Please draw a cover for the outside of a robot's drive wheel. It hides the wheel screws and the openings in the rim, and must come off from outside with one hand tool when the wheel is serviced.

Take the end of the axle as datum, outward positive. The axle ends in a 26 mm post with two M4 threads, 16 mm apart and 11 mm deep. The rim's outer flange is 226 mm across and its face lies at −1 mm. Between post and flange the rim is hollow, and nothing there touches the cover. The wheel guard's outer face is at +13 mm, and the cover must stay inside that.

It turns at up to 78 rpm, carries only itself, and gets scuffed by shoes and trolleys. It is seen, so it should look finished. Sixty a year.

A shallow disc without undercuts, sixty a year, is a vacuum-forming job: 2 mm ABS over one simple tool, then routed and painted.

The cap is 224 mm across, 1 mm inside the rim's edge all round, so it does not catch. Its middle lies flat on the axle post, where two 4.5 mm holes take the M4 screws. Its margin lies flat on the rim flange at −1 mm, so the cap is supported at both ends of its span.

Between them the sheet rises by 5 mm into a broad ring. That stiffens what would otherwise be a flat, drumming disc, and it leaves the screw heads in a hollow: they stand about 4 mm out and the ring 7 mm, so scuffs meet the ring first. It is still 6 mm inside the guard's face. Large radii join the steps, so the sheet is not drawn thin.

CAD program (build123d, mm):

```python
"""Hub cap."""

from build123d import *

SIDES = (-1, 1)  # left and right, as seen from the front
CLEAR = {2: 2.4, 2.5: 2.9, 3: 3.4, 4: 4.5, 5: 5.5, 6: 6.6, 8: 9}  # clearance holes
HEIGHT = 1800
TRACK = 496
RIM_FLANGE_D = 226
RIM_T = 3
BEAD_W = 72
HUB_CAP_T = 2
HUB_CAP_CROWN = 5
HUB_CAP_PITCH = 16
POST_X = 288


def grid(centre, pitch):
    """The corners of a hole pattern; two holes where one pitch is 0."""
    return sorted({(centre[0] + i * pitch[0] / 2, centre[1] + j * pitch[1] / 2) for i in SIDES for j in SIDES})


def drill(points, d, plane=Plane.XY, depth=None):
    """Holes square to a plane: right through, or so deep below it."""
    with BuildSketch(plane, mode=Mode.PRIVATE) as holes:
        with Locations(*points):
            Circle(d / 2)
    extrude(holes.sketch, amount=-(depth or HEIGHT), both=not depth, mode=Mode.SUBTRACT)


def turned(profile, radii=()):
    """A half section about Z from (radius, z) corners; radii rounds corners by their number."""
    with BuildSketch(Plane.XZ, mode=Mode.PRIVATE) as section:
        Polygon(*profile, align=None)
        for k, r in dict(radii).items():
            fillet(section.vertices().sort_by_distance((*profile[k], 0))[0], r)
    return section.sketch


HUB_CAP_SCREWS = grid((0, 0), (HUB_CAP_PITCH, 0))
HUB_CAP_R, HUB_CAP_Z = RIM_FLANGE_D / 2 - 1, (TRACK + BEAD_W) / 2 + RIM_T - POST_X


def hub_cap_form(grow, r):
    """What lies under the hub cap's inner (grow 0) or outer face; z = 0 is the axle's end."""
    low, high = HUB_CAP_Z + grow, HUB_CAP_CROWN + grow
    profile = ((0, grow), (18 - grow / 6, grow), (33 - grow / 6, high), (62 + grow / 12, high), (HUB_CAP_R - 12 + grow / 12, low), (r, low), (r, -15), (0, -15))
    with BuildPart() as form:
        revolve(turned(profile, {1: 20 - grow, 2: 20 + grow, 3: 200 + grow, 4: 30 - grow}), Axis.Z)
    return form.part


with BuildPart() as cap:
    add(hub_cap_form(HUB_CAP_T, HUB_CAP_R))
    add(hub_cap_form(0, HUB_CAP_R + 5), mode=Mode.SUBTRACT)
    drill(HUB_CAP_SCREWS, CLEAR[4])

result = cap.part
```
